Design the body that holds a robot joint's motor in line with its reducer. Let z = 0 be the arm's seat, with z toward the reducer.

The arm has a 76 mm bore behind the seat, and a 90.4 mm recess in front. The reducer's ring is 90 mm across, starts at z = 8, has a 49 mm bore, and is held by twelve M3 screws on an 83 mm circle that run on into the arm.

Inside come a 25 x 37 x 7 bearing from z = -6 to 1, kept by a 53 mm ring with four M3 screws on a 45 mm circle, and a 32 mm shaft seal from z = 3 to 7. The stator, 60 mm across, fills z = -12 to -44, with 3 mm for its leads behind. A cap with a 60 mm spigot, 3 mm long, closes the rear, on four M3 screws on a 68 mm circle.

The air gap is 0.5 mm. The joint gives 73 N m at peak, and the motor 200 W. Twenty a year.

With an air gap of only 0.5 mm, bearing and stator must share one axis. The housing is turned from 6061 bar, with every inner seat cut in the first chucking. Aluminium also leads the stator's heat into the arm. The seats stay bare when the rest is anodised.

The bore steps down from the rear: 60 mm for stator and cap, 54 mm for the retaining ring, 36.99 mm for a light press on the bearing, and 32 mm for the seal. The step at z = -12 locates the stator. The wall round it is 8 mm, enough for the cap's M3 threads. The body ends at z = -50, which leaves 3 mm for the leads and 3 mm for the cap's spigot.

An 8 mm flange lies between arm and reducer, and a 2 mm pilot centres the reducer's ring. The twelve screws pass through the flange. At 73 N m each would take 73 / (12 × 0.0415) = 147 N, even without friction. Chamfers of 0.5 mm lead the parts in.

The part in build123d (millimetres):

```python
"""Elbow housing."""

import math
from build123d import *

PITCH = {3: 0.5, 4: 0.7, 5: 0.8, 6: 1.0, 8: 1.25, 10: 1.5, 12: 1.75, 16: 2.0}  # ISO metric coarse
CLEAR = {3: 3.4, 4: 4.5, 5: 5.5, 6: 6.6, 8: 9.0, 10: 11.0}  # ISO 273 medium
ELBOW_JOINT = dict(ring=90.0, ring_circle=83.0, ring_screw=3, output=70.0, output_circle=61.0, output_screw=4, wave=48.0, length=50.0)
RING_BOLTS = 12
FLANGE = 8.0
SPIGOT = 2.0
HOUSING_D = 76.0
STATOR_D = 60.0
STATOR_SEAT = 54.0
STATOR_Z = -12.0
FRONT_BEARING = (25.0, 37.0, 7.0)
BEARING_Z = -6.0
MOTOR_SEAL = (25.0, 32.0, 4.0)
CAP_CIRCLE = 68.0
RETAINER_CIRCLE = 45.0
LEAD_IN = 0.5
SEAT_FIT = 0.01
SLIP = 0.04
UP = (0, 0, 1)
DOWN = (0, 0, -1)
HANGING = (Align.CENTER, Align.CENTER, Align.MAX)
CUT = Mode.SUBTRACT


def spot(point, z=UP, x=None):
    """A place at point whose z axis points along z."""
    return Plane(origin=point, x_dir=x, z_dir=z).location


def circle_of(diameter, count, z=0.0, start=0.0):
    return [polar(diameter / 2, start + k * 360 / count, z) for k in range(count)]


def ring_bolts(joint, z):
    return circle_of(joint["ring_circle"], RING_BOLTS, z, 180 / RING_BOLTS)


def polar(radius, angle, z=0.0, x=0.0):
    return (x + radius * math.cos(math.radians(angle)), radius * math.sin(math.radians(angle)), z)


def drilled(d, depth, spots):
    """Holes that go in against the z axis of each spot."""
    with Locations(*spots):
        Cylinder(d / 2, depth, align=HANGING, mode=CUT)


def tapped(d, depth, spots):
    """Blind threads, with the core hole three pitches deeper."""
    drilled(d, depth, spots)
    drilled(round(d - PITCH[d], 1), depth + 3 * PITCH[d], spots)


def facing(points, way):
    return [spot(point, way) for point in points]


def outline(points, plane=Plane.XY, corner=0.0):
    with BuildSketch(plane) as sketch:
        with BuildLine():
            Polyline(*points, close=True)
        make_face()
        if corner:
            fillet(sketch.vertices(), corner)
    return sketch.sketch


def turned(points, mode=Mode.ADD):
    """Revolves the outline of (radius, z) points about z."""
    revolve(outline(points, Plane.XZ), Axis.Z, mode=mode)


def stepped(*steps):
    """(diameter, from z, to z) lengths as the (radius, z) points of a turned outline."""
    return [(d / 2, z) for d, *ends in steps for z in ends]


def lead_in(part, *rims, size=LEAD_IN):
    """Chamfers the round edges of those (diameter, z)."""
    rounds = part.edges().filter_by(GeomType.CIRCLE)
    chamfer([e for e in rounds if any(abs(e.radius - d / 2) < 0.1 and abs(e.arc_center.Z - z) < 0.01 for d, z in rims)], size)


joint = ELBOW_JOINT

rear, top, seat = -joint["length"], FLANGE + SPIGOT, BEARING_Z + FRONT_BEARING[2]
pilot = joint["wave"] + 1 - SLIP
with BuildPart() as housing:
    turned(stepped((HOUSING_D - SLIP, rear, 0), (joint["ring"], 0, FLANGE), (pilot, FLANGE, top),
                   (MOTOR_SEAL[1], top, seat), (FRONT_BEARING[1] - SEAT_FIT, seat, BEARING_Z), (STATOR_SEAT, BEARING_Z, STATOR_Z), (STATOR_D, STATOR_Z, rear)))
    lead_in(housing, (HOUSING_D, rear), (STATOR_D, rear), (FRONT_BEARING[1], BEARING_Z), (pilot, top), (MOTOR_SEAL[1], top))
    drilled(CLEAR[joint["ring_screw"]], FLANGE, ring_bolts(joint, FLANGE))
    tapped(3, 9, facing(circle_of(CAP_CIRCLE, 4, rear, 45), DOWN))
    tapped(3, 6.5, facing(circle_of(RETAINER_CIRCLE, 4, BEARING_Z, 45), DOWN))

result = housing.part
```
